Design the rear closure of a 16 mm brushless motor. It carries the rear shaft bearing and a small sensor board; 3,000 a year are needed. Datum: motor axis, z = 0 at the motor's rear face, going inwards.

- The motor's steel can starts at z 0.5: 15.96 mm outside, 15 mm bore, with one 3 mm slot on +Y that sets the angle of everything inside.
- Bearing: 4 mm outside, 1.2 mm wide, from z 0.6 to 1.8, loaded with about 5 N. Its inner ring turns at up to 26,500 rpm.
- Sensor board: 13.9 mm round with a flat at y 5.8, the flat's two corners rounded to 2 mm, 0.8 mm thick, outer face at z 2.2. It must keep its angle.
- Three live 0.8 mm terminals pass through, 5.25 mm off axis at 0° and ±30°. So do six 0.45 mm pins in a row at x -4.7, at 1.27 mm pitch.
- The winding begins at z 4.5.

Bearing, board and can must share one axis and one angle, so every seat is cut in a single milling set-up. The second set-up only faces off the gripping stock. 6061-T6 cuts cleanly at these sizes, and 5 N asks little of it.

A 0.5 mm flange closes the can, and a 14.95 mm spigot is glued into its bore. A lug 2.96 mm wide stands in the can's slot and sets the angle. The board's seat has the same flat as the board, so the sensors cannot be turned against the winding.

Under the board, a dish 0.4 mm deep leaves a ledge for its rim and keeps it off the bearing's turning ring. The bearing seat is 4.02 mm, so the outer ring is bonded and not squeezed.

The cap conducts, so the live pins need air round them. The terminals get 1.8 mm holes, 0.5 mm clear all round, and the row of six gets one 8.2 x 1.8 mm slot.

The model, in CadQuery:

```python
"""Motor cap."""

from math import cos, radians, sin
import cadquery as cq

EDGE = 0.15


def polar(centre, radius, angle):
    return centre[0] + radius * cos(radians(angle)), centre[1] + radius * sin(radians(angle))


PRESS = 0.01
GLUE_GAP = 0.05
MOTOR_D = 16
MOTOR_PLAY = 0.04
CAN_BORE = 15
KEY_W = 3
KEY_PLAY = 0.04
CAP_FLANGE, CAP_H, CAP_DISH_D, CAP_DISH, CAP_FLAT_Y, CAP_CORNER_R = 0.5, 2.8, 13, 0.4, 6.5, 0.8
CAP_SLOT_W, CAP_SLOT_L, CAP_HOLE_D = 1.8, 8.2, 1.8
HALL_BOARD_Z, HALL_BOARD_PLAY, HALL_FLAT_Y, HALL_CORNER_R = 2.2, 0.05, 5.8, 2  # its flat clocks it in the cap
MOTOR_BEARING_D = 4
MOTOR_BEARING_W = 1.2
BEARING_LIP_D = 3.2
REAR_BEARING_Z = HALL_BOARD_Z - CAP_DISH - MOTOR_BEARING_W
PHASE_R = 5.25
PHASE_ANGLES = (30, 0, -30)
BOND_GAP = 0.02
MOTOR_SEAT_D = MOTOR_BEARING_D + BOND_GAP
HALL_BOARD_D = 13.9
HEADER_X = -4.7
PHASE_PINS = [polar((0, 0), PHASE_R, angle) for angle in PHASE_ANGLES]


def level(z):
    return cq.Workplane("XY", origin=(0, 0, z))


def half_section(*points):
    """A turned piece's section from (diameter, height) points, to revolve about Z."""
    return cq.Workplane("XZ").polyline([(d / 2, z) for d, z in points]).close()


def bore_section(d, mouth, floor, lead=EDGE):
    """A bore from mouth to floor with its lead-in chamfer."""
    way = 1 if floor > mouth else -1
    return half_section((0, mouth), (d + 2 * lead, mouth), (d, mouth + way * lead), (d, floor), (0, floor))


def flatted(z, height, d, flat, corner=0.0):
    """A disc with one flat, on +Y."""
    beyond = level(z).center(0, flat + d / 2).rect(d, d).extrude(height)
    disc = level(z).circle(d / 2).extrude(height).cut(beyond)
    if corner:
        disc = disc.edges("|Z and >Y").fillet(corner)
    return disc


def lug(z, height):
    """The lug that stands in the motor can's slot, flush with its outside."""
    return (
        level(z).center(0, MOTOR_D / 2).rect(KEY_W - KEY_PLAY, MOTOR_D).extrude(height)
        .intersect(level(z).circle((MOTOR_D - MOTOR_PLAY) / 2).extrude(height))
    )


def cap_spigot(z, height):
    return (
        flatted(z, height, CAN_BORE - GLUE_GAP, CAP_FLAT_Y)
        .union(lug(z, height))
        .edges("|Z")
        .edges(cq.selectors.BoxSelector(
            (-KEY_W / 2, CAP_FLAT_Y - PRESS, z), (KEY_W / 2, CAP_FLAT_Y + PRESS, z + height)
        ))
        .fillet(CAP_CORNER_R)
    )


def hall_board(z, height, grow=0.0):
    """The Hall board's outline, its seat in the motor cap."""
    return flatted(z, height, HALL_BOARD_D + 2 * grow, HALL_FLAT_Y + grow, HALL_CORNER_R + grow)


dish = HALL_BOARD_Z - CAP_DISH
cap = level(0).circle((MOTOR_D - MOTOR_PLAY) / 2).extrude(CAP_FLANGE)
cap = cap.union(cap_spigot(CAP_FLANGE, CAP_H - CAP_FLANGE))
# Seat of the Hall board, and the dish under it
cap = cap.cut(hall_board(HALL_BOARD_Z, CAP_H - HALL_BOARD_Z, HALL_BOARD_PLAY))
cap = cap.cut(hall_board(dish, CAP_DISH, (CAP_DISH_D - HALL_BOARD_D) / 2))
cap = cap.cut(bore_section(MOTOR_SEAT_D, dish, REAR_BEARING_Z).revolve(360, (0, 0, 0), (0, 1, 0)))
cap = cap.cut(level(0).circle(BEARING_LIP_D / 2).extrude(CAP_H))
cap = cap.cut(level(0).center(HEADER_X, 0).slot2D(CAP_SLOT_L, CAP_SLOT_W, 90).extrude(CAP_H))
cap = cap.cut(level(0).pushPoints(PHASE_PINS).circle(CAP_HOLE_D / 2).extrude(CAP_H))

result = cap
```
